Inside a spring balancer, a rod pulls a piston against the springs. We make 600 balancers a year and need one rod in each.

Measure from the rod's foot. The foot stands in the socket of a cast eye, on an M20 stud that must be tightened to 100 kN by turning the rod. The piston seats on the other end, 880 mm away, and is held by an M20 screw. Both sockets will be bored to suit your rod.

The cylinder's end slides along the rod on a self-lubricating bronze bush, 60 mm outside and 40 mm long, also bored to suit. It covers the stretch from 30 to 490 mm. A stop sleeve of 82.5 mm bore surrounds the rod near the piston. The pull varies from 2 to 27 kN with every swing of the robot's arm, and coolant mist can reach the rod below the bush.

Half the rod is a sliding surface, open to mist, so it must be hard, smooth and rust-proof. Ground, hardened and chromed shafting comes that way from stock. It needs only sawing, facing square to 880 mm, chamfers, a thread in each end and one cross hole, with carbide tools where they cut the hard skin. A foot left as sawn would tilt the rod when it is drawn into its socket with 100 kN. Sharp ends would scrape the bush, and could catch in the corners of the sockets. Each end has a 1 mm chamfer, so that it enters the bush without scraping it and seats on the floors of its sockets.

I take the 50.8 mm stock size, which leaves the bush a wall of 4.6 mm. Stress doesn't decide it: 27 kN on the full section is 13 MPa, and about 20 MPa across the hole.

Both ends have M20 threads 45 mm deep. At 100 kN of preload, the joint at the foot stays closed under the 27 kN pull.

To turn the rod that tight without marking the chrome, a 14 mm hole runs through it for a bar. It lies 90 mm from the piston end, at 790 mm, where the bush never runs, and the stop sleeve covers it later. The bush does slide over the hole once, when the cylinder goes on after the tightening. Sharp rims would scrape it, and the bar can raise a burr on them, so both are countersunk at 90 degrees to 18.6 mm. On the round rod that leaves a chamfer 1 mm wide at the hole's sides, where the bar presses, and 2.3 mm along the rod. A burr then stays below the sliding surface. With thread and foot oiled, 100 kN takes about 400 Nm. Pulled equally at both ends, a 14 mm bar then bears 740 MPa in bending, so it must be hardened steel that yields at 1000 MPa or more. Pulled at one end only, it would bear twice as much and bend.

The part in FreeCAD (millimetres):

```python
"""Pull rod."""

import FreeCAD as App
import Part
from FreeCAD import Vector

UP, DOWN, FRONT, REAR = Vector(0, 0, 1), Vector(0, 0, -1), Vector(-1, 0, 0), Vector(1, 0, 0)
ORIGIN = Vector(0, 0, 0)


def on_face(at, way):
    """The place of a piece whose z points along way."""
    return App.Placement(at, App.Rotation(UP, way))


PITCH = {3: 0.5, 4: 0.7, 5: 0.8, 6: 1, 8: 1.25, 10: 1.5, 12: 1.75, 16: 2, 20: 2.5}
PULL_ROD_D = 50.8
PULL_ROD_LENGTH = 880
LEAD = 1  # lead-in chamfers
TOMMY_SINK = 18.6  # 90 degree countersinks on the cross hole, which leave a chamfer of 1 mm where the rod's surface falls away
# point, way, d, depth, tapped
PULL_ROD_HOLES = dict(foot=(ORIGIN, DOWN, 20, 45, True), top=(UP * PULL_ROD_LENGTH, UP, 20, 45, True),
                      tommy=(Vector(PULL_ROD_D / 2, 0, PULL_ROD_LENGTH - 90), REAR, 14, PULL_ROD_D, False))  # to tighten the rod on its stud to 100 kN


def tap_drill(d):
    return round(d - PITCH[d] + 0.01, 1)


def hole_cut(d, depth, tapped):
    """One hole. A blind thread has three pitches of tap drill and the drill's point under it."""
    r = d / 2
    if tapped:
        core, deep = tap_drill(d) / 2, depth + 3 * PITCH[d]
        thread = Part.makeCylinder(r, depth + 1, Vector(0, 0, -depth))
        drilled = Part.makeCylinder(core, deep - depth, Vector(0, 0, -deep))
        tip = Part.makeCone(0, core, 0.6 * core, Vector(0, 0, -deep - 0.6 * core))
        return thread.multiFuse([drilled, tip])
    return Part.makeCylinder(r, depth + 2, Vector(0, 0, -depth - 1))


rod = Part.makeCylinder(PULL_ROD_D / 2, PULL_ROD_LENGTH)
rod = rod.makeChamfer(LEAD, [e for e in rod.Edges if isinstance(e.Curve, Part.Circle)])

for point, way, d, depth, tapped in PULL_ROD_HOLES.values():
    tool = hole_cut(d, depth, tapped)
    tool.Placement = on_face(point, way)
    rod = rod.cut(tool)

for way in (FRONT, REAR):
    tip = UP * (PULL_ROD_LENGTH - 90) + way * (PULL_ROD_D / 2 - TOMMY_SINK / 2)
    rod = rod.cut(Part.makeCone(0, TOMMY_SINK / 2 + 1, TOMMY_SINK / 2 + 1, tip, way))

result = rod
Part.show(result)
```
